Design the cross member that holds the fixed end of a lift actuator in a low robot deck.

- Neighbours: two mild steel side plates with inner faces 386 mm apart.
- A steel lug, 22 mm wide and 32 mm high, stands against the middle of the member's rear face. That face is 30 mm ahead of the actuator's pin, and the pin is 96 mm above the floor.
- The actuator pulls the lug straight back with up to 6.8 kN.
- Room: a bulkhead stands 86 mm ahead of the pin. Below, keep above 40 mm from the floor; above, cables pass at 135 mm.
- The whole frame is coated and baked in one piece once it is joined.
- Needed: 40 a year.

The pull bends the member in the horizontal plane, so I lay a 50 x 40 x 3 mm box tube with its 50 mm side fore and aft. That leaves 6 mm to the bulkhead, too little for a welding torch, so the tube is welded to both plates before the bulkhead goes in.

Taken as a beam on two supports, it sees 6,800 x 386/4 = 656 N m. With a section modulus of about 6,600 mm³ the stress is 99 MPa, so plain S235 does, and it welds to the plates. The 40 mm height suits the lug: its 32 mm reach almost to the top and bottom walls, which take the pull without much bending of the 3 mm face.

The tube is sawn square to 386 mm. Once its ends are closed, air heated by welding and baking has to get out, so there is one 6.6 mm vent. It sits in the underside, 120 mm off centre and on the middle line of the wall, where this bending causes no stress.

The model, in CadQuery:

```python
"""Anchor tube. x runs forward, y to the left and z up; the origin is the middle of the tube, 55 mm ahead of the actuator's pin and 96 mm above the floor."""

import cadquery as cq

FRAME_IN = 193
CROSS_W = 50
CROSS_H = 40
CROSS_WALL = 3


def box_tube(width, height, wall, length):
    outside = cq.Workplane("XY").box(width, length, height).edges("|Y").fillet(1.5 * wall)
    inside = (
        cq.Workplane("XY")
        .box(width - 2 * wall, length, height - 2 * wall)
        .edges("|Y")
        .fillet(wall / 2)
    )
    return outside.cut(inside)


def make_anchor_tube():
    tube = box_tube(CROSS_W, CROSS_H, CROSS_WALL, 2 * FRAME_IN)
    # vent for welding and coating
    vent = (
        cq.Workplane("XY", origin=(0, 120, -CROSS_H / 2))
        .circle(6.6 / 2)
        .extrude(CROSS_H / 2)
    )
    return tube.cut(vent)


result = make_anchor_tube()
```
